In a powered hand exoskeleton, this part carries the whole thumb drive and swings by hand under a fixed bracket. 150 are needed a year.

It has two faces, the second falling 66° from the first. Positions are (along, away from) the sharp edge where their upper faces meet, in mm.

- First face, 0.05 mm under the bracket: pivot, held by an M2 screw (-23.6, 7.8); lock block's M2 screw (19.1, 13.0); 2.46 mm tail of the lock plunger, reaching 3 mm down from the upper face (4.7, 10.9); magnet, 3 mm across and 2 mm thick (-9.9, 10.7).
- Second face: M2.5 screws from below for the thumb's base (5.9, 23.7) and (-11.5, 19.1), and for its hood (-21.7, 26.2), (5.0, 34.7) and (10.6, 13.8).
- The plunger may push sideways with 220 N.
- The hand lies below: the two M2 screws end 4 mm below the bracket's top face, which is 2 mm above its underside, and must not stand out.
- A sensor above the bracket reads the magnet.

Two faces at a fixed angle suggest one folded sheet, with no joint to work loose. It is laser cut from 2 mm stainless 304 and bent once by 66° at 2 mm inside radius.

Two millimetres settles several things together. It takes the magnet's full thickness in a 3.1 mm hole. It gives each M2 screw a tapped hole through the sheet, and the screws at their nominal lengths end 0.05 mm inside the lower face. A bought screw can be 0.3 mm too long, so any that comes through is filed flush, before foam covers it. At the plunger's hole, 220 N / (2.46 × 2 mm) gives 45 MPa of bearing pressure, which 304 carries easily. This steel is also nearly non-magnetic, so it doesn't draw the magnet's field away from the sensor.

The plunger's tail is 3 mm long, so it stands 1 mm out of the lower face, toward the hand. A pad of 3 mm foam is therefore glued under the flat of the first face, to 0.5 mm inside its edges, once the two M2 screws are in. A 4 mm hole through the pad keeps foam and glue off the tail. The tail's end lies 2 mm inside the foam, and still 0.5 mm inside when the foam is pressed to half its thickness.

The plunger's hole is 2.53 mm, only 0.07 mm over the tail, because play there becomes play at the thumb. A laser doesn't hold that, so this hole is cut at 2.3 mm and reamed to size. The base's screws get 2.8 mm holes. The hood's get 3.2 mm, to forgive the position of its threads.

The model, in CadQuery:

```python
"""Thumb carrier. Swings under the bracket and carries the whole thumb."""

import math
import cadquery as cq

JOURNAL_RUN = 2.53
M2 = 2.0
M25_CLEAR = 2.8
M25_WIDE = 3.2  # where a printed piece is screwed to a folded one
BASE_SCREWS = (-8.0, -26.0, -52.0)
THUMB_TAIL = -59.2  # the actuator's rear eye
SHEET, BEND_R = 2.0, 2.0
FOLD_ANGLE = 66
THUMB_PIVOT = (-60.0, 7.0)  # beside the root of the wearer's thumb, so that the pod's tail stays off the wrist
LOCK_RADIUS = 43.0
LOCK_KEY_ARC = 1.5
THUMB_SWING = 25.0
SENSOR_RADIUS = 14.0
SENSOR_ANGLE = 20.0
MAGNET = 3.0
PLUNGER_RADIUS = 28.5
POD_SCREWS = ((-34.0, 9.5), (-6.0, 10.8), (-6.0, -10.8))
CARRIER_TAIL = -63.0


def polar(length, angle, about=(0, 0)):
    return about[0] + length * math.cos(math.radians(angle)), about[1] + length * math.sin(math.radians(angle))


def heading(a, b):
    return math.degrees(math.atan2(b[1] - a[1], b[0] - a[0]))


def seen(point, origin, angle):
    """The point in a link's own coordinates."""
    return polar(math.dist(origin, point), heading(origin, point) - angle)


def placed(point, origin, angle):
    return polar(math.hypot(*point), heading((0, 0), point) + angle, origin)


def outline(*corners):
    """A polygon with rounded corners (x, y, r)."""
    runs = []
    for k, (x, y, radius) in enumerate(corners):
        here = cq.Vector(x, y)
        back, on = ((cq.Vector(*c[:2]) - here).normalized() for c in (corners[k - 1], corners[(k + 1) % len(corners)]))
        half = math.acos(back.dot(on)) / 2
        reach = radius / math.tan(half)
        middle = here + (back + on).normalized() * (radius / math.sin(half) - radius)
        runs.append([p.toTuple()[:2] for p in (here + back * reach, middle, here + on * reach)])
    wire = cq.Workplane("XY").moveTo(*runs[0][2])
    for start, middle, end in runs[1:] + runs[:1]:
        wire = wire.lineTo(*start).threePointArc(middle, end)
    return wire.close()


CARRIER_LINE = ((-37.5, 17.6), 7)
THUMB_ON_CARRIER = ((13.6, 25.8), 15)  # place and heading, which brings the thumb's pad to the index's
LOCK_KEY_AT = polar(LOCK_RADIUS, 0, THUMB_PIVOT)
PLUNGER_AT = polar(PLUNGER_RADIUS, LOCK_KEY_ARC / 2, THUMB_PIVOT)
MAGNET_AT = polar(SENSOR_RADIUS, SENSOR_ANGLE - THUMB_SWING, THUMB_PIVOT)


def on(x, y, *r):
    return (*placed((x, y), *THUMB_ON_CARRIER), *r)


def carrier_sheet():
    """The pivot's screw and the block's must not come out on the side of the hand."""
    pivot, key, plunger, magnet = (seen(at, *CARRIER_LINE) for at in (THUMB_PIVOT, LOCK_KEY_AT, PLUNGER_AT, MAGNET_AT))
    rear, front = pivot[0] - 4.5, key[0] + 6
    return (
        outline((rear, -12.2, 3), (front, -17.7, 3), (front, -5.5, 2), on(2.5, -14.5, 6), on(2.5, 14.5, 3),
                on(-37, 12.7, 6), on(CARRIER_TAIL, 5.8, 3), on(CARRIER_TAIL, -4, 3), (rear, 5.5, 1))
        .pushPoints([pivot, key]).circle(M2 / 2)
        .pushPoints([plunger]).circle(JOURNAL_RUN / 2)
        .pushPoints([magnet]).circle(MAGNET / 2 + 0.05)
        .pushPoints([on(x, 0) for x in BASE_SCREWS if x > THUMB_TAIL + 10]).circle(M25_CLEAR / 2)
        .pushPoints([on(*at) for at in POD_SCREWS]).circle(M25_WIDE / 2)
        .extrude(-SHEET)
    )


# The sheet is cut on both sides of its fold, which runs along the x axis
setback = (BEND_R + SHEET) * math.tan(math.radians(FOLD_ANGLE / 2))
sheet = carrier_sheet()
half_space = cq.Workplane("XY").box(600, 300, 600, centered=(True, False, True))

# 3 mm foam, glued under the first face, keeps the plunger's tail off the hand
flat = sheet.intersect(half_space.translate((0, -setback - 300, 0)))
flange = sheet.intersect(half_space.translate((0, setback, 0))).rotate((0, 0, 0), (1, 0, 0), -FOLD_ANGLE)
bend = (
    flat.faces(">Y").wires().toPending()
    .revolve(FOLD_ANGLE, (0, -setback, -SHEET - BEND_R), (-1, -setback, -SHEET - BEND_R), combine=False)
)

result = flat.union(bend).union(flange)
```
